Two planetary stages of a 50 Nm tightening tool run in one internal gear. It also hands its reaction to a measuring sleeve, so nothing else may hold it against turning.

- Teeth: 47, module 0.6, 20°, profile shift 0.3, to suit planets of 17 teeth on a 9.17 mm radius.
- From the gear's front end, the planets lie at 3.2 to 13.2, 17.6 to 27.6 and 38.6 to 45.6 mm.
- The sleeve has matching outer teeth, 29.8 mm over the tips, which enter from 46.5 to 51.5 mm.
- Carriers of up to 27 mm diameter turn inside, and so do two thrust washers of 27.2 mm, at 31.9 to 32.4 and 46 to 46.5 mm.
- The housing's bore is 34 mm, with 51.9 mm between its shoulders.
- Reaction: 48 Nm, 58 Nm at peak, both ways. Grease.
- 400 a year.

Since the sleeve's teeth match the planets' ring, one set of teeth can run from end to end. That lets me broach straight through a turned tube, with no second form for the coupling. The steel is 42CrMo4, hardened after broaching.

Outside I stop at 33.5 mm: 0.25 mm all round in the housing, so the ring floats and its whole reaction goes into the sleeve. Under the tooth roots, at 30.05 mm, 1.7 mm of wall is left. The length of 51.5 mm leaves 0.4 mm of end play.

Hardening moves a thin ring, so the tooth spaces are cut 0.1 mm wider. The tips are ground afterwards to 27.6 mm, which keeps at least 0.3 mm round the carriers and 0.2 mm round the thrust washers. On the sleeve's teeth 48 Nm at 14.1 mm makes 3.4 kN, or about 72 N for each of 47 teeth, so 5 mm of engagement is plenty.

The part in build123d (millimetres):

```python
"""Ring gear."""

from math import acos, cos, hypot, pi, radians, sin, tan
from build123d import *

EDGE = 0.3  # chamfer on turned edges
RING = dict(module=0.6, teeth=47, pressure_angle=20, shift=0.3, backlash=0)
RING_BACKLASH = 0.2  # room for what the quench moves
RING_D = 33.5
RING_BORE = 27.6
RING_ROOT = 30.05
RING_L = 51.5


def contour(start, *steps, bore=False):
    """Points (r, z) of a stepped shaft or bore. A step is (diameter, its end, chamfer); two diameters
    make a cone. Corners that stand out are chamfered, except beside a groove, whose chamfer is 0."""
    way, points, z = -1 if bore else 1, [], start
    steps = [((d if isinstance(d, tuple) else (d, d)), end, c[0] if c else EDGE) for d, end, *c in steps]
    for k, ((d0, d1), end, c) in enumerate(steps):
        for d, at, near, along in ((d0, z, k - 1, 1), (d1, end, k + 1, -1)):
            if 0 <= near < len(steps):
                rise = way * (d - steps[near][0][near < k]) / 2
                size = min(c, rise) if steps[near][2] and rise > 0.15 else 0
            else:
                size = c
            size *= d0 == d1
            corner = [(d / 2 - way * size, at), (d / 2, at + along * size)][::along]
            points += [p for p in corner if not points or hypot(p[0] - points[-1][0], p[1] - points[-1][1]) > 1e-6]
        z = end
    return [p for k, p in enumerate(points) if not k or p != points[k - 1]]


def ring_section(*points):
    """A face through points (r, z), to be revolved about z."""
    return Face(Wire.make_polygon([(r, 0, z) for r, z in points]))


def half_section(outside, inside=None):
    """The face between an outer and an inner contour, to be revolved about z."""
    ends = [(0, outside[-1][1]), *(inside or [])[::-1], (0, outside[0][1])]
    if inside and abs(inside[-1][1] - outside[-1][1]) < 1e-6:
        ends.pop(0)
    if inside and abs(inside[0][1] - outside[0][1]) < 1e-6:
        ends.pop()
    return ring_section(*outside, *ends)


def tip_d(gear):
    return gear["module"] * (gear["teeth"] + 2 + 2 * gear["shift"])


def toothed(gear, tip=None, root=None, hub=False):
    """Outline of involute teeth, one of them pointing along +y. With hub, the opening that takes them."""
    m, z, angle = gear["module"], gear["teeth"], radians(gear["pressure_angle"])
    tip, root = (tip or tip_d(gear)) / 2, (root or tip_d(gear) - 4.5 * m) / 2
    base = m * z / 2 * cos(angle)
    thick = m * (pi / 2 + 2 * gear["shift"] * tan(angle)) + gear["backlash"] * (0.5 if hub else -1)

    def spot(r, tooth, side):
        roll = acos(base / max(r, base))
        turn = pi / 2 + 2 * pi * tooth / z + side * (thick / (m * z) + tan(angle) - angle - tan(roll) + roll)
        return Vector(r * cos(turn), r * sin(turn))

    heel = root + (0 if hub else m / 4)  # a hobbed gap is round at its root
    foot, edges = max(heel, base), []
    for k in range(z):
        for side in (-1, 1):
            edges.append(Edge.make_three_point_arc(*(spot(r, k, side) for r in (foot, (foot + tip) / 2, tip))))
            if heel < base:
                edges.append(Edge.make_line(spot(heel, k, side), spot(foot, k, side)))
        edges.append(Edge.make_three_point_arc(*(spot(tip, k, side) for side in (-1, 0, 1))))
        edges.append(Edge.make_three_point_arc(spot(heel, k, 1), spot(root, k + 0.5, 0), spot(heel, k + 1, -1)))
    return Face(Wire(edges))


def ring_teeth(bore=RING_BORE):
    return toothed({**RING, "backlash": RING_BACKLASH}, RING_ROOT, bore, hub=True)


RING_GEAR = (contour(0, (RING_D, RING_L)), contour(0, (RING_BORE, RING_L, 0), bore=True))


def spot(place, x=0, y=0, z=0):
    return [round(v, 3) for v in (place * Pos(x, y, z)).position]


with BuildPart() as ring:
    revolve(half_section(*RING_GEAR), Axis.Z)
    extrude(ring_teeth(), RING_L, dir=(0, 0, 1), mode=Mode.SUBTRACT)

result = ring.part
```
